The fork carries the idler of a gantry's drive belt and slides to tension it. Take the idler's axis and the belt's mid-height as datum. The idler is 184 in diameter; with its washers it stands 78 high on an upright 30 mm axle. The fork works inside a beam channel from 79 below to 48 above mid-height. On the channel's open side a lip hangs from the roof down to 40 above mid-height, with its inner face 28 from the axis. The belt passes 89 to each side of the axis. The beam's end plate is 150 behind the axis. Two M10 screws through it pull the fork at heights of +26 and -26, and an M10 jack screw at mid-height pushes against it. Allow 10 of slack and 15 of take-up. The belt pulls the axle with up to 5 kN. The axle must come out upwards and must not turn. We build 100 a year.

The belt's 5 kN has to pass from an upright axle into two screws behind it. A single block of 6061-T6, milled to a U, does this without joints, and both axle seats are bored in line from the top.

The fork is 126 high in a channel of 127, so the channel guides it. The gap is 78.2, just over the idler's stack. The throat lies 100 behind the axis, 8 clear of the rim, with 8.5 radii in its corners.

The idler sits high in the channel, so the cheeks differ. The upper is 8.3 thick. Beside the bore it keeps 22 x 8.3 = 183 mm², which half the pull loads to 14 MPa. The lower is 39.5 thick and holds the axle over 25 in a blind bore, where an M8 set screw locks it. The 30 thick yoke gives the M10 screws full threads.

The part in FreeCAD (millimetres):

```python
"""Fork."""

import FreeCAD as App
import Part
from FreeCAD import Vector

LEAD = 0.5  # lead-in chamfer
BEARING = (30, 62, 16)  # 6206


def grid(us, vs):
    return [(u, v) for u in us for v in vs]


BELT_Z = 94
PULLEY_WIDE = 76
PULLEY_Y = 42
FORK_BACK, FORK_YOKE, FORK_WIDE, FORK_LOW, FORK_HIGH = 130, 30, 52, 15.5, 141.5
FORK_GAP, FORK_PLAY = PULLEY_WIDE + 2, 0.2
AXLE_LOW = 30
AXLE_SCREW_Z = 42
TENSION_HOLES = grid([PULLEY_Y], (BELT_Z - 26, BELT_Z + 26))
RIGHT = (1, 0, 0)
LEFT = (-1, 0, 0)
UP = (0, 0, 1)


def spots(way, level, points):
    """Places on the face that looks along way at that level; points are (y, z), (x, z) or (x, y)."""
    k = [abs(w) for w in way].index(1)
    return [(Vector(*p[:k], level, *p[k:]), Vector(*way)) for p in points]


def moved(points, du, dv):
    return [(u + du, v + dv) for u, v in points]


def outline(corners, y):
    """A face at y through square corners (x, z, radius)."""
    points = [Vector(u, y, v) for u, v, r in corners]
    arcs = []
    for i, (u, v, r) in enumerate(corners):
        p = points[i]
        a = (points[i - 1] - p).normalize()
        b = (points[(i + 1) % len(points)] - p).normalize()
        middle = p + (a + b) * (r * (1 - 0.5 ** 0.5))
        arcs.append((p + a * r, middle, p + b * r))
    edges = []
    for i, arc in enumerate(arcs):
        edges.append(Part.LineSegment(arcs[i - 1][2], arc[0]).toShape())
        edges.append(Part.Arc(*arc).toShape())
    return Part.Face(Part.Wire(edges))


def drilled(shape, places, d, deep):
    for point, way in places:
        shape = shape.cut(Part.makeCylinder(d / 2, deep, point, way * -1))
    return shape


def chamfered(shape, places, d, size=LEAD):
    for point, way in places:
        shape = shape.cut(Part.makeCone(d / 2 + size, d / 2 - 0.2, size + 0.2, point, way * -1))
    return shape


def bored(shape, places, d, deep):
    return chamfered(drilled(shape, places, d, deep), places, d)


low, high, nose, half = FORK_LOW - BELT_Z, FORK_HIGH - BELT_Z, FORK_WIDE / 2, FORK_GAP / 2
throat = FORK_YOKE - FORK_BACK
side = [(-FORK_BACK, low, 3), (nose, low, 3), (nose, -half, 1), (throat, -half, 8.5), (throat, half + FORK_PLAY, 8.5), (nose, half + FORK_PLAY, 1), (nose, high, 3), (-FORK_BACK, high, 3)]
fork = outline(side, -FORK_WIDE / 2).extrude(Vector(0, FORK_WIDE, 0))
fork = bored(fork, spots(UP, high, [(0, 0)]), BEARING[0], FORK_HIGH - AXLE_LOW)
fork = drilled(fork, spots(LEFT, -FORK_BACK, moved(TENSION_HOLES, -PULLEY_Y, -BELT_Z)), 10, FORK_YOKE + 1)  # 10 of slack and 15 of take-up
fork = drilled(fork, spots(RIGHT, nose, [(0, AXLE_SCREW_Z - BELT_Z)]), 8, nose)

result = fork
Part.show(result)
```
